- Guides one of the two rods that carry a robot's front bumper, and brings the rod back to centre after a hit.
- Datum: the rod's axis at the rear face of a 4.76 mm steel nose plate, where the guide is mounted; x outward, z rearward.
- Rod: 12 mm, stroke 25 mm. It must float 6 mm to each side, so that a corner hit can turn the bumper, but hardly move up or down.
- Behind the guide the rod carries a 45 degree cone. Its 30 mm edge rests at z 30, drawn forward by a spring of about 15 N.
- A proximity switch, M12 x 1 and 44 mm long, sits at x -25 with its face at z 30.
- Room: a castor sweeps beyond x -70; keep within 25 mm below the axis.
- Splashed with dirty water, never greased. 600 a year.

The rod has to slide dry in dirty water, so the guide is acetal, which neither rusts nor needs grease. At 600 a year it is milled from plate in two set-ups, without a mould.

A round hole would bind as soon as the bumper turns. The hole is a slot instead, 24 x 12.4 mm: the rod floats 6 mm each way, with only 0.4 mm of play in height. A 45 degree seat, 30 mm across, is sunk into the rear face. The spring draws the cone into it, and the bumper finds its centre again.

The block is 30 mm deep, so seat and switch face lie where they are wanted. The switch screws straight into an M12 x 1 thread beside the slot, which fixes its distance from the rod without a bracket. The block is 73 mm wide and 36 high. Two M5 screws at opposite corners hold it, with 20 mm of thread each, since acetal threads are weak.

CAD program (FreeCAD, mm):

```python
"""Bumper guide. The rod floats sideways in its slot, so the bumper yaws under a hit on its corner, and cannot jam; x is outward."""

import FreeCAD as App
import Part
from FreeCAD import Vector

GUIDE_L = 30
GUIDE_H = 36
GUIDE_SPAN = (-47, 26)
GUIDE_SLOT = (24, 12.4)
GUIDE_BOLTS = [(19, -11), (-40, 11)]
CONE_D = 30
PROX_OFFSET = 25


def oblong(w, h, z):
    """A face with round ends, lengthwise along x, at height z."""
    r = h / 2
    c = w / 2 - r
    return Part.Face(Part.Wire([
        Part.LineSegment(Vector(-c, -r, z), Vector(c, -r, z)).toShape(),
        Part.Arc(Vector(c, -r, z), Vector(c + r, 0, z), Vector(c, r, z)).toShape(),
        Part.LineSegment(Vector(c, r, z), Vector(-c, r, z)).toShape(),
        Part.Arc(Vector(-c, r, z), Vector(-c - r, 0, z), Vector(-c, -r, z)).toShape(),
    ]))


def bore(d, span, places):
    """Cylinders between two heights at each point (x, y)."""
    return [Part.makeCylinder(d / 2, span[1] - span[0], Vector(x, y, span[0])) for x, y in places]


r = CONE_D / 2
p = Part.makeBox(GUIDE_SPAN[1] - GUIDE_SPAN[0], GUIDE_H, GUIDE_L, Vector(GUIDE_SPAN[0], -GUIDE_H / 2, 0))
p = p.cut(oblong(*GUIDE_SLOT, -1).extrude(Vector(0, 0, GUIDE_L + 2)))
p = p.cut(Part.makeCone(0, r, r, Vector(0, 0, GUIDE_L - r)))
for hole in bore(12, (-1, GUIDE_L + 1), [(-PROX_OFFSET, 0)]) + bore(5, (-1, GUIDE_L + 1), GUIDE_BOLTS):
    p = p.cut(hole)

result = p.removeSplitter()
Part.show(result)
```
